Customers who fit their own tools to a robot need a place under the wrist to lead a hose through. The hose is up to 28 mm thick and crosses the wrist from side to side. A flat machined pad on the underside offers two M6 threads, 12 mm deep and 70 mm apart along the arm; the pad is 30 mm wide across it. A snagged hose may pull with 200 N. Mass here loads every joint behind it, the edges must not cut rubber, and the part is made 300 times a year.

Low mass and a closed eye point to one flat profile in 6061 aluminium, laser-cut from 15 mm plate and painted. Cut this way, bar and ring are one piece with no weld.

The bar is 110 mm long and 22 deep and lies against the pad. Below it hangs a ring of 44 mm outside and 32 inside, which gives a 28 mm hose 2 mm all round. The bore only touches the bar's lower edge, so the bar keeps its full depth. With a 6 × 15 mm wall, a 200 N pull bends the ring to about 13 MPa.

Fillets of 3 mm join ring and bar, and the bar's lower corners are rounded by 8. The M6 heads are sunk 7 mm, clear of the hose. The cut edges of the bore must be broken before painting.

CAD program (CadQuery, mm):

```python
"""Hose guide. z = 0 lies under the wrist; the ring takes a tool's hose."""

import math
import cadquery as cq

CLEAR = {4: 4.5, 5: 5.5, 6: 6.6, 8: 9, 10: 11, 12: 13.5, 14: 15.5, 16: 17.5, 20: 22}
SINK = {4: 8, 5: 10, 6: 11, 8: 15, 10: 18, 12: 20, 14: 24, 16: 26, 20: 33}  # counterbore for an ISO 4762 head
GUIDE_SIZE = (110, 15, 22)
GUIDE_SCREWS = 70
GUIDE_RING = (44, 32)


def hose_guide_blank():
    length, width, height = GUIDE_SIZE
    outer, inner = GUIDE_RING[0] / 2, GUIDE_RING[1] / 2
    neck = math.sqrt(outer**2 - inner**2)  # half the ring's width where it meets the bar
    return (
        cq.Workplane("XZ", origin=(0, width / 2, 0))
        .moveTo(-length / 2, 0)
        .lineTo(length / 2, 0)
        .lineTo(length / 2, -height)
        .lineTo(neck, -height)
        .threePointArc((0, -height - inner - outer), (-neck, -height))
        .lineTo(-length / 2, -height)
        .close()
        .extrude(width)
        .edges("|Y and >Z")
        .fillet(1)
        .edges("|Y")
        .edges("<Z")
        .edges("<X or >X")
        .fillet(8)
        .edges("|Y")
        .edges(cq.selectors.BoxSelector((-outer, -width, -height - 1), (outer, width, -height + 1)))
        .fillet(3)
        .copyWorkplane(cq.Workplane("XZ", origin=(0, -width / 2, 0)))
        .pushPoints([(0, -height - inner)])
        .hole(GUIDE_RING[1])
    )


_, width, height = GUIDE_SIZE
guide = (
    hose_guide_blank()
    # screw holes, counterbored from below
    .copyWorkplane(cq.Workplane("YX", origin=(0, 0, -height)))
    .pushPoints([(0, -GUIDE_SCREWS / 2), (0, GUIDE_SCREWS / 2)])
    .cboreHole(CLEAR[6], SINK[6], 7)
)

result = guide
```
